Insulation is needed between the copper and the steel in a motor's stator slots; one piece covers one flank of a tooth.

Take the bore's axis and the tooth's centreline as datum. The tooth is 17 wide with parallel flanks from 57.5 to 85.5 off the axis, and the slot's corners have 0.8 radius. At the bore end, the tooth's tip reaches 13.6 from the centreline. At the back, the slot's middle is 22.9 from it. The wires start 0.5 off the flank and spread to 12.1 at the bore end and 21.2 at the back. The stack is 55 long, and a plastic insulator 3 thick covers each end of the tooth.

200 V inverter supply, class F heat, needle winding. 96,000 a year.

Only 0.5 mm lies between wire and steel, too little for a moulded wall along 55 mm. A 0.3 mm film fits, and it is cheap at 96,000 a year: cut on a steel-rule die and folded hot over a form. The material is PET, bought as a class F aramid-polyester laminate.

Folded, it is a channel 28 high that follows the slot's 0.8 corners. The short lip, 5.1, covers the underside of the tooth's tip right to its edge. The long one, 14.2, covers the slot's back almost to the middle, where the next tooth's liner takes over. Both reach 1.5 past the outermost wires, so there is a creepage path as well as a film.

The liner is 59 long. It stands 2 out of the stack at each end and so covers the joint between steel and end insulator.

The model, in build123d:

```python
"""Slot liner. A channel of film on one flank of the tooth on +y; it stands out of the stack at both ends, past the insulators' joint."""

from build123d import *

SHEET = 0.5
SHEETS = 110
TOOTH_W = 17
SLOT_FROM = 57.5
SLOT_TO = 85.5
SLOT_ROUND = 0.8
FILM, FILM_LIP, FILM_BACK, FILM_OVER = 0.3, 5.1, 14.2, 2
STACK = SHEET * SHEETS


def profile(points, plane=Plane.XZ):
    """A closed outline through (u, v), or (u, v, radius) for a rounded corner; (r, z) unless a plane is given."""
    with BuildSketch() as outline:
        corners = [p[:2] for p in points]
        turning = sum(a[0] * b[1] - a[1] * b[0] for a, b in zip(corners, corners[1:] + corners[:1]))
        Polygon(*(corners if turning > 0 else corners[::-1]), align=None)
        for u, v, radius in (p for p in points if len(p) == 3):
            fillet(outline.vertices().sort_by_distance((u, v, 0))[0], radius)
    return plane * outline.sketch


x, bend = TOOTH_W / 2, SLOT_ROUND - FILM
with BuildPart() as liner:
    extrude(profile([
        (x + FILM_LIP, SLOT_FROM), (x, SLOT_FROM, SLOT_ROUND), (x, SLOT_TO, SLOT_ROUND), (x + FILM_BACK, SLOT_TO), (x + FILM_BACK, SLOT_TO - FILM),
        (x + FILM, SLOT_TO - FILM, bend), (x + FILM, SLOT_FROM + FILM, bend), (x + FILM_LIP, SLOT_FROM + FILM)], Plane.XY.offset(-FILM_OVER)), amount=STACK + 2 * FILM_OVER, dir=(0, 0, 1))

result = liner.part
```
